Behind a robot's sinking cargo door sits the frame you are to design. It ties the door to its guides and belt. Datum: floor and vertical axis, x towards the door, mm, door shut.

- Guides: four sliders end at x 119.5, at y ±132, z 591 and 803, each with two M4 threads 40 apart vertically. Their rails end at x 118, each with an open slot 9 wide and 10 deep along y ±132, where screw heads can pass.
- Door: six bosses for 3.5 mm tapping screws end at x 122.5, at y ±132, z 540, 660 and 750.
- Belt bracket: bolts on behind with M4 screws at y 155, z 621 and 647, and pulls with up to 49 N.
- Two inductive switches, at z 634 and 319, face −y at y −152. They sense between x 103 and 118 and want metal about 2.5 away at each end of the stroke.
- A fixed bin, up to 238 wide here, and its shelf fill z 542 to 835.

The frame travels 315 down; nothing may go below z 188 then. A guest may push the door with 150 N. 2,000 a year, indoors.

Everything bolts to one plane between x 119.5 and 122.5, so the carrier is a 3 mm steel sheet, laser-cut and zinc-plated.

The bin stays put while the carrier sinks past it, so a closed frame would strike it. The carrier is a U, open at the top. Its uprights are 18 mm wide and 246 mm apart, about 4 mm clear of the bin on each side. The bottom bar, z 505 to 535, stays below the shelf and ends at z 190 when the door is open.

A central push of 150 N puts 75 N on each upright. If one boss at z 660 took it all, between slider screws 172 mm apart, the bending would be 2.6 N m, or 124 MPa at the 3.9 mm hole. S235 yields at 235 MPa. A push at one edge puts all 150 N on one upright and doubles the stress to 248 MPa, past yield. Before the carrier is made, its sheet must change to S355, which yields at 355 MPa; the edge push still needs a test.

An ear on one side takes the belt bracket. On the other, a 20 mm high tongue is bent back into a flag that passes 2.5 mm from both switches, so no separate target is needed.

The model, in build123d:

```python
"""Door carrier."""

import math
from build123d import *

RING_Z = 241
CLEAR = {3: 3.4, 4: 4.5, 5: 5.5, 6: 6.6}
SHEET = 2  # default thickness in folded(); the carrier itself is CARRIER_T thick
POST = 20
POST_Y = 132
HEAD_Z = 838
SLIDER_L = 64
SLIDER_PITCH = 40
END_PAD = 3
STROKE = 315
SLIDER_Z = (RING_Z + END_PAD + STROKE + SLIDER_L / 2, HEAD_Z - END_PAD - SLIDER_L / 2)
CARRIER_X, CARRIER_T, CARRIER_Z = 119.5, 3, (505, 833)
DOOR_BOSS_Z = (540, 660, 750)
EAR_Y, EAR_Z, ARM_H, FLAG_H = 165, 634, 40, 20
EAR_SCREWS = [(155, EAR_Z + k * 13) for k in (-1, 1)]
DRIVE_Y = POST_Y + POST / 2
END_SWITCH_T = 10
FLAG_X, FLAG_GAP = 101, 2.5  # the flag's tip, and its gap over the end switches' faces
SIDES = (-1, 1)
PZ = (0, 0, 1)


def holes(places, d):
    """Cuts round holes from the sketch in hand."""
    for at in places:
        add(Pos(*at) * Face(Wire.make_circle(d / 2)), mode=Mode.SUBTRACT)


def folded(plane, corners, width, t=SHEET):
    """Sheet bent along the middle line through `corners`, inside radius t, `width` wide about the plane."""
    points = [Vector(*corner) for corner in corners]
    lefts = [Vector(PZ).cross(b - a).normalized() for a, b in zip(points, points[1:])]
    with BuildPart() as sheet:
        with BuildSketch(plane):
            with BuildLine():
                for face in (-t / 2, t / 2):
                    at = points[0] + lefts[0] * face
                    for corner, a, b in zip(points[1:], lefts, lefts[1:]):
                        radius = math.copysign(1.5 * t, a.cross(b).Z)
                        centre = corner + (a + b) * (radius / (1 + a.dot(b)))
                        bend = [centre + way * (face - radius) for way in (a, (a + b).normalized(), b)]
                        Line(at, bend[0])
                        at = ThreePointArc(*bend) @ 1
                    Line(at, points[-1] + lefts[-1] * face)
                for end in (0, -1):
                    Line(points[end] - lefts[end] * t / 2, points[end] + lefts[end] * t / 2)
            make_face()
        extrude(amount=width / 2, both=True)
    return sheet.part


SLIDER_HOLES = [(side * POST_Y, z + k * SLIDER_PITCH / 2) for side in SIDES for z in SLIDER_Z for k in SIDES]
DOOR_HOLES = [(side * POST_Y, z) for side in SIDES for z in DOOR_BOSS_Z]

low, high = CARRIER_Z
web, flag = CARRIER_X + CARRIER_T / 2, DRIVE_Y + END_SWITCH_T + FLAG_GAP + CARRIER_T / 2
with BuildPart() as carrier:
    with BuildSketch(Plane.YZ.offset(CARRIER_X)) as outline:
        with Locations((0, (low + high) / 2)):
            Rectangle(2 * POST_Y + 18, high - low)
        with Locations((0, EAR_Z)):  # one ear takes the belt bracket, the other is bent into a flag that covers the end switches
            Rectangle(EAR_Y, ARM_H, align=(Align.MIN, Align.CENTER))
            Rectangle(flag - 1.5 * CARRIER_T, FLAG_H, align=(Align.MAX, Align.CENTER))
        with Locations((0, low + 30)):
            Rectangle(2 * POST_Y - 18, high, align=(Align.CENTER, Align.MIN), mode=Mode.SUBTRACT)
        fillet(outline.vertices(), 3)
        holes(SLIDER_HOLES + EAR_SCREWS, CLEAR[4])
        holes(DOOR_HOLES, 3.9)
    extrude(amount=CARRIER_T)
    add(folded(Plane.XY.offset(EAR_Z), [(web, -POST_Y), (web, -flag), (FLAG_X, -flag)], FLAG_H, CARRIER_T))

result = carrier.part
```
